Each jaw of a pneumatic gripper turns on one pin, which is fixed in the jaw and also shows a switch where the jaw stands. Measured from the jaw's middle, the jaw's 5.98 mm bore reaches 8.5 mm each way. Bushes with 6.00 mm bores run from 8.7 to 19.7 on both sides, and the upper one ends in an 8.8 mm flange inside a 9.2 mm recess. The frame's faces lie 21.5 above and 19.8 below. A 2.5 mm dog holds the pin, its end 2.2 from the axis: 3 above the middle in one jaw, 3 below in the other. The switch target clamps on a 5.5 mm end that stands 6 mm proud, and needs a notch 150° round from the dog. The pivot load reaches 2,600 N, and 1,600 pins are made a year.

Bearing steel, hardened and ground, suits a pin that runs in bronze and is held by a screw's dog. It is turned from bar and its shank ground to 5.97 mm, which leaves 0.01 in the jaw and 0.03 in the bushes. Shear beside the jaw is 1,300 / 28 = 46 MPa.

An 8.5 mm collar stands on the upper bush's flange. It sets the pin's height and ends flush with the frame's top. Under it a 1 mm neck gives the grinding wheel its run-out, and the foot has a 60° centre hole for support, 2.12 mm wide at the mouth. In a plain 90° cone a 60° grinding centre would touch only with its point; here it bears on the cone, and a 1 mm pilot, 2.5 deep in all, clears the point.

Two slots, 3 mm wide, are cut 3 above and 3 below the middle, at 150° to either side of the notch. Each jaw's screw meets only the slot at its own height, so one pin serves both jaws. The foot stops 0.3 short of the frame's lower face.

The model, in FreeCAD:

```python
"""Pivot pin."""

import FreeCAD as App
import Part
from FreeCAD import Vector
import math

MOUTH = 0.3  # chamfer at the pin's top
SIDES = (1, -1)
BELOW, ABOVE = 19.8, 21.5  # from the jaw's middle to the frame's lower and upper faces
FLANK_ANGLE = 30
LOCK_Z = 3  # off the middle: above it in the right jaw, and below it in the left, which lies turned over
PIN_D = 5.97
PIN_SUNK = 0.3
TIP_D, TIP_H, TIP_BLEND = 5.5, 6, 0.8
NOTCH_DEPTH, NOTCH_ANGLE, NOTCH_HEAD = 0.9, 11, 1  # whistle notch for a switch target
NOTCH_L = NOTCH_DEPTH / math.sin(math.radians(NOTCH_ANGLE))
NOTCH_TURN = 30  # it faces outward, and so far toward the rear
FLAT_R, FLAT_W = 2.2, 3  # a slot for the lock screw's dog; each jaw's screw meets only the slot at its own height
FLATS = [(s * (90 + FLANK_ANGLE + NOTCH_TURN), s * LOCK_Z) for s in SIDES]  # angle, z
FLANGE_Z = BELOW - 0.1  # from the jaw's middle to each bush flange's outer face
COLLAR_D = 8.5  # the pin's collar stands on the upper flange, flush with the top
NECK_D, NECK_W = 5.6, 1  # the wheel's run-out under the collar
CENTRE_D, PILOT_D, CENTRE_DEPTH = 2.12, 1, 2.5  # the 60 degree centre hole in the foot: mouth, pilot, depth to the drill's point
CENTRE_CONE = (CENTRE_D - PILOT_D) * math.sin(math.radians(60))  # length of its cone


def half_section(points):
    """The (radius, z) outline of a turned piece."""
    corners = [Vector(r, 0, z) for r, z in points]
    return Part.Face(Part.makePolygon(corners + corners[:1]))


def pin_section():
    """(radius, z) of the pivot pin; z = 0 is the middle of the jaw."""
    foot, head, r, collar, tip = PIN_SUNK - BELOW, ABOVE + TIP_H, PIN_D / 2, COLLAR_D / 2, TIP_D / 2
    return [(r - 0.5, foot), (r, foot + 1), (r, FLANGE_Z), (collar, FLANGE_Z), (collar, ABOVE), (tip, ABOVE), (tip, head - MOUTH), (tip - MOUTH, head)]


section = pin_section()
foot, head = section[0][1], section[-1][1]
centre = [(0, foot + CENTRE_DEPTH), (PILOT_D / 2, foot + CENTRE_DEPTH - 0.3 * PILOT_D), (PILOT_D / 2, foot + CENTRE_CONE), (CENTRE_D / 2, foot)]
pin = half_section([*centre, *section, (0, head)]).revolve(Vector(0, 0, 0), Vector(0, 0, 1), 360)

tip_root = [
    e for e in pin.Edges
    if isinstance(e.Curve, Part.Circle)
    and abs(e.Curve.Radius - TIP_D / 2) < 1e-4
    and abs(e.Curve.Center.z - ABOVE) < 1e-4
]
pin = pin.makeFillet(TIP_BLEND, tip_root)

neck_base = Vector(0, 0, FLANGE_Z - NECK_W)
neck = Part.makeCylinder(COLLAR_D / 2, NECK_W, neck_base).cut(Part.makeCylinder(NECK_D / 2, NECK_W, neck_base))
pin = pin.cut(neck)

notch = Part.makeBox(TIP_D, 2 * TIP_D, NOTCH_L, Vector(0, -TIP_D, -NOTCH_L))
notch.rotate(Vector(0, 0, 0), Vector(0, 1, 0), -NOTCH_ANGLE)
notch.translate(Vector(TIP_D / 2 - NOTCH_DEPTH, 0, ABOVE + TIP_H - NOTCH_HEAD))
pin = pin.cut(notch)

for angle, z in FLATS:
    flat = Part.makeBox(PIN_D, PIN_D, FLAT_W, Vector(FLAT_R, -PIN_D / 2, z - FLAT_W / 2))
    flat.rotate(Vector(0, 0, 0), Vector(0, 0, 1), angle)
    pin = pin.cut(flat)

result = pin.removeSplitter()
Part.show(result)
```
